Short beam in the end bay of a chiller's skid. Two lie side by side and carry a suction accumulator and a filter-drier.

- Span: 1,725 mm between the flat backs of two skid members, 160 and 200 mm high. All tops are flush. Distances below run from the 160 mm member.
- Accumulator saddle: 4 mm foot, M10 bolts at 210 and 890 mm on the beam's middle line, put in from above. Each place carries 1.5 kN, which is a quarter of 300 kg, doubled for jolts on the truck.
- Drier cradle: 230 mm wide, welded on top with its middle at 1,235 mm; 0.3 kN. On one bearer of each pair a 170 mm brace stands beside it, toward the accumulator.
- The same piece serves at both ends of the unit, turned half round.
- Open to rain. 240 a year.

S235 channel UPN 100, sawn to 1,725 mm so that it butts between the two flat backs. It is 100 x 50 mm, with a 6 mm web and flanges 8.5 mm thick at their middle. The program draws web and flanges alike at 7 mm, and the sums below use that slightly weaker section.

The loads bend it most at the 890 mm bolt: 0.87 kN m. The hole leaves 32.8 cm³ there, so the stress is about 27 MPa, far below the 235 MPa yield. A beam as high as its 160 or 200 mm neighbours would only add weight.

The two holes are tapped M10 straight into the top flange, which gives more than four turns of thread. The vessel's weight presses the saddle down, so the bolts mainly keep it in place, and no one has to hold a nut under the skid.

Both holes lie on the middle of the 50 mm flange. Turned half round for the other end of the unit, the piece still meets its saddle, so one design does for all four. The cradle needs no holes, as it is welded on.

CAD program (FreeCAD, mm):

```python
"""Front bearer."""

import FreeCAD as App
import Part
from FreeCAD import Vector

LENGTH = 8400
END = LENGTH / 2
SKID_FLANGE = 75
BAY_X = 2400
BEARER_HIGH, BEARER_FLANGE, BEARER_WALL = 100, 50, 7
ACC_X = 2950
ACC_BOLT = 340
FRONT_LOADS = [(ACC_X, ACC_BOLT)]
X, Z = Vector(1, 0, 0), Vector(0, 0, 1)
BOTH = (1, -1)


def holes(d, mouths, way, depth):
    return [Part.makeCylinder(d / 2, depth, mouth, way) for mouth in mouths]


def channel(high, flange, wall, length):
    """A rolled channel along x: its back on the z axis, its top on the y axis."""
    corners = [(0, 0), (flange, 0), (flange, -wall), (wall, -wall), (wall, wall - high), (flange, wall - high), (flange, -high), (0, -high)]
    points = [Vector(0, y, z) for y, z in corners]
    return Part.Face(Part.makePolygon(points + points[:1])).extrude(X * length)


def bearer_bolts(loads):
    """For each vessel's place and the reach of its bolts."""
    return [Vector(x - BAY_X + s * reach, 0, 0) for x, reach in loads for s in BOTH]


loads = FRONT_LOADS

bearer = channel(BEARER_HIGH, BEARER_FLANGE, BEARER_WALL, END - SKID_FLANGE - BAY_X)
bearer = bearer.translated(Vector(0, -BEARER_FLANGE / 2, 0))
bearer = bearer.cut(holes(10, bearer_bolts(loads), -Z, BEARER_WALL))

result = bearer
Part.show(result)
```
